This is the front end of a crawler's removable camera lift; it joins two rails, plugs into the body and leads the wires on. Datum: the plug's axis on the body's front face. The plug's 15 mm spigot enters 10 mm, clocked by a 2 mm dowel 9.7 mm below. Rails 3 mm thick lie with inner faces 34.4 mm either side, reach 20 mm forward and span 8.7 mm below to 35 mm above; each has M3 screws 10 mm forward at heights 0, 14 and 28. A front lid, 41 x 65 mm and 6.5 mm thick, with a half-round bottom and its top 26 mm up, seats 22 mm forward on four M2.5 screws from behind, at (±17, 18) and (±9, -27); its O-ring encloses x -9 to 16, height -12 to 14. An M8 gland, 11 mm across flats, sends a cable rearward at x 11.5, height 29.5. The body's lock, a 19 mm head centred 22 mm behind the datum with its top 27 mm up, needs room for a finger in front. It takes 235 N downward, and 10 m of water. 300 yearly.

Everything meets here at right angles, so one block milled from five sides keeps the interfaces true to each other. Aluminium 6061-T6 keeps the front light, and hard anodising resists grit.

The block is 75 mm wide, 80 mm high and 27 mm deep. Rebates in its sides take the rails flush to within 0.1 mm, and six M3 screws share the 235 N, about 39 N each. The lid sits in a pocket 5 mm deep, which shields its edge but for the front 1.5 mm, which stands proud.

Behind the lid a wire room of 23.5 x 24 mm lies inside the O-ring, with a land all round for the seal. Wires must climb from there to the gland. A 5 mm well drilled from the top meets both the room and the gland's bore; its mouth is stepped to 7 mm for a pressed cap. A recess open at the top holds the gland's hexagon clear of the body. The lid's screw heads sink 5.4 mm into the back, clear of the body.

The part in CadQuery (millimetres):

```python
"""Nose. Front of the lift's frame; it plugs into the body's camera socket. Drawn where it sits on the body: the brief's datum is at (0, -120, 31), forward is -Y and up is +Z."""

import cadquery as cq

BODY_Y = 120
SOCKET_Z = 31
NOSE_X, NOSE_FRONT, NOSE_BOTTOM, NOSE_TOP = 37.5, -147, -13, 67
SHIELD = (41, 65)
SHIELD_TOP = 57
SHIELD_SEAT = -142
SHIELD_SCREWS = [(k * x, z) for x, z in ((9, 4), (17, 49)) for k in (-1, 1)]  # from behind; they draw the shield home, metal to metal
NOSE_GLAND, NOSE_GLAND_Y, NOSE_WELL_Y, WELL_CAP_D = (11.5, 60.5), -129.5, -138, 7
PLUG_DOWEL, PLUG_DOWEL_D = 9.7, 2  # it clocks the lift's plug in the nose
RAIL_X = 34.4
RAIL_FRONT = -140
RAIL_SCREWS = [(-130, 31), (-130, 45), (-130, 59)]
THREAD = {2: 0.4, 2.5: 0.45, 3: 0.5, 4: 0.7, 5: 0.8, 6: 1, 8: 1.25}
CLEAR = {2: 2.4, 2.5: 2.9, 3: 3.4, 4: 4.5, 5: 5.5}
CAP_HEAD = {2: 3.8, 2.5: 4.5, 3: 5.5, 4: 7}


def on(face, level, points=((0, 0),)):
    """Places on the face that looks along an axis, at that level; points give the other two coordinates, in the order x, y, z."""
    turn = {"+X": (0, 90, 0), "-X": (0, -90, 0), "+Y": (-90, 0, 0), "-Y": (90, 0, 0), "+Z": (0, 0, 0), "-Z": (180, 0, 0)}[face]
    k = "XYZ".index(face[1])
    return [cq.Location((*p[:k], level, *p[k:]), turn) for p in points]


def turned(profile):
    """The solid of a closed (radius, z) profile about Z."""
    return cq.Workplane("XZ").polyline(profile).close().revolve(360, (0, 0, 0), (0, 1, 0))


def holes(places, *profile):
    """A round hole at each place, as a solid to cut: (diameter, depth) from the mouth down."""
    steps = [(d / 2, -depth) for d, depth in profile]
    tool = turned([(0, steps[0][1]), *steps, *([(0, steps[-1][1])] if steps[-1][0] else [])]).val()
    return cq.Workplane().newObject([tool.moved(place) for place in places])


def seat(places, d, depth, *below, lead=0.4):
    """A bore with a lead-in and a flat shoulder."""
    return holes(places, (d + 2 * lead, 0), (d, lead), (d, depth), *below)


def tap(places, m, depth):
    """A blind metric thread; it is drilled two pitches deeper, and ends in the drill's point."""
    core, end = m - THREAD[m], depth + 2 * THREAD[m]
    return holes(places, (m, 0), (m, depth), (core, depth), (core, end), (0, end + 0.3 * core))


def counterbore(places, m, head, depth):
    """For ISO 4762."""
    return holes(places, (CAP_HEAD[m] + 0.5, 0), (CAP_HEAD[m] + 0.5, head), (CLEAR[m], head), (CLEAR[m], depth))


def oblong(plane, x0, x1, y0, y1, r, low, high):
    """A block with rounded corners between two levels of a plane."""
    return (
        cq.Workplane(plane)
        .workplane(offset=low)
        .center((x0 + x1) / 2, (y0 + y1) / 2)
        .rect(x1 - x0 - 2 * r, y1 - y0 - 2 * r)
        .offset2D(r)
        .extrude(high - low)
    )


# The levels of "XZ" are -y
half_outline = [(27, NOSE_BOTTOM), (NOSE_X, 2), (NOSE_X, NOSE_TOP - 3), (NOSE_X - 3, NOSE_TOP)]
nose = (
    cq.Workplane("XZ")
    .workplane(offset=BODY_Y)
    .polyline(half_outline + [(-x, z) for x, z in reversed(half_outline)])
    .close()
    .extrude(-NOSE_FRONT - BODY_Y)
    .edges("|Y")
    .filter(lambda e: abs(e.Center().z - 2) < 0.1)
    .fillet(25)
    .edges("|Y and <Z")
    .fillet(5)
    .faces("<Y")
    .edges()
    .chamfer(1)
)

# Shield's pocket, with 0.15 of play all round
half, low = SHIELD[0] / 2, SHIELD_TOP - SHIELD[1]
side, top = half + 0.15, SHIELD_TOP + 0.15
shield = (
    cq.Workplane("XZ")
    .workplane(offset=-SHIELD_SEAT)
    .moveTo(-side, low + half)
    .threePointArc((0, low - 0.15), (side, low + half))
    .lineTo(side, top)
    .lineTo(-side, top)
    .close()
    .extrude(SHIELD_SEAT - NOSE_FRONT)
    .edges("|Y and >Z")
    .fillet(7.15)
)
nose = (
    nose.cut(shield)
    .cut(oblong("XZ", -8, 15.5, 20, 44, 4.1, BODY_Y + 10, -SHIELD_SEAT))
    .cut(seat(on("+Y", -BODY_Y, [(0, SOCKET_Z)]), 15, 10))
    .cut(seat(on("+Y", -BODY_Y, [(0, SOCKET_Z - PLUG_DOWEL)]), PLUG_DOWEL_D - 0.02, 3, lead=0.3))
    .cut(counterbore(on("+Y", -BODY_Y, SHIELD_SCREWS), 2.5, 5.4, -BODY_Y - SHIELD_SEAT))
)

# Rebates for the rails
for k, face in ((1, "+X"), (-1, "-X")):
    nose = nose.cut(
        oblong("YZ", RAIL_FRONT - 0.3, -BODY_Y + 5, 22, NOSE_TOP + 5, 2.5, *sorted((k * RAIL_X, k * NOSE_X)))
    ).cut(tap(on(face, k * RAIL_X, RAIL_SCREWS), 3, 7.8))

# Way of the lift's lead, up a well and out by a gland, whose hexagon lies in a recess clear of the body
x, z = NOSE_GLAND
nose = (
    nose.cut(oblong("XZ", x - 8.5, x + 8.5, z - 8.5, NOSE_TOP + 10, 6.5, BODY_Y, -NOSE_GLAND_Y))
    .cut(seat(on("+Z", NOSE_TOP, [(x, NOSE_WELL_Y)]), WELL_CAP_D, 1.8, (5, 1.8), (5, 27), lead=0.2))
    .cut(holes(on("+Y", NOSE_GLAND_Y, [NOSE_GLAND]), (8, 0), (8, 6.5), (7, 6.5), (7, NOSE_GLAND_Y - NOSE_WELL_Y)))
    .cut(oblong("XY", -13, 1, -BODY_Y - 14, -BODY_Y + 6, 5, NOSE_TOP - 3, NOSE_TOP))  # finger notch by the lock
)

result = nose
```
